- Fixed half of the hinge for a clear inspection lid on a scrubber's dirty-water tank.
- Datum: rear edge of the tank's opening, on the flat floor of the lid's recess.
- The lid turns on two 3 mm pins. Their axis is 35.4 mm behind the datum and 21 mm above the floor. They sit in two lugs on the lid, whose inner faces are 68 mm either side of the middle, and point inward to 56 mm.
- Three M4 threads in the tank, 10 mm behind the datum, in the middle and 50 mm either side. The middle screw also holds a 4 mm thick ear of another part.
- The lid's foam seal, 6 mm thick when free, crosses this part from 21 to 31 mm behind the datum. The lid squeezes it to 4.5 mm above the floor.
- The recess's rear wall is 41 mm behind the datum.
- Damp and dirty. 2,000 a year.

The seal runs across this part, so it must be thin. At 1.52 mm it leaves the foam 3 mm, half its free height, where the foam has 4.5 mm elsewhere. A moulded hinge block would lift the seal off the tank.

I laser-cut it from stainless 304 sheet, which needs no coating in dirty water. A flat leaf takes the three screws. Behind the seal it turns up and ends in a three-quarter curl round the pins' axis, with a 3.2 mm bore for the 3 mm pins. The curl ends 2.5 mm short of the recess's rear wall.

One piece, 135.6 mm long, fills the space between the lugs with 0.2 mm at each end. It guides the lid sideways, and each pin has nearly 12 mm of bearing.

CAD program (CadQuery, mm):

```python
"""Lid hinge. The origin is under the lid's middle, on the recess's floor, and x runs to the rear: the brief's datum is at x = 118."""

import math
import cadquery as cq

THIN = 1.52
LID_L = 300
HATCH_L = 252
HATCH_X = -8
LID_PIN = (LID_L / 2 + 3.4, 21)
LID_LUG_Y = 70

LID_SCREWS = [(LID_L / 2 - 22, y) for y in (-50, 50, 0)]


def make_lid_hinge():
    (x, z), half = LID_PIN, LID_LUG_Y - 2.2
    start = HATCH_X + HATCH_L / 2 + 2
    inner, outer = 1.6, 1.6 + THIN  # radii of the curl round the pin
    bend = 1.5 * THIN + THIN / 2  # outside radius of the bend
    bend_x = x - inner - bend
    diag = math.sqrt(0.5)

    hinge = (
        cq.Workplane("XZ")
        .moveTo(start, 0)
        .lineTo(bend_x, 0)
        .tangentArcPoint((x - inner, bend), relative=False)
        .lineTo(x - inner, z)
        .threePointArc((x + inner * diag, z + inner * diag), (x, z - inner))
        .lineTo(x, z - outer)
        .threePointArc((x + outer * diag, z + outer * diag), (x - outer, z))
        .lineTo(x - outer, bend)
        .tangentArcPoint((bend_x, THIN), relative=False)
        .lineTo(start, THIN)
        .close()
        .extrude(half, both=True)
    )
    screws = cq.Workplane("XY").pushPoints(LID_SCREWS).circle(4.5 / 2).extrude(4, both=True)
    return hinge.cut(screws)


result = make_lid_hinge()
```
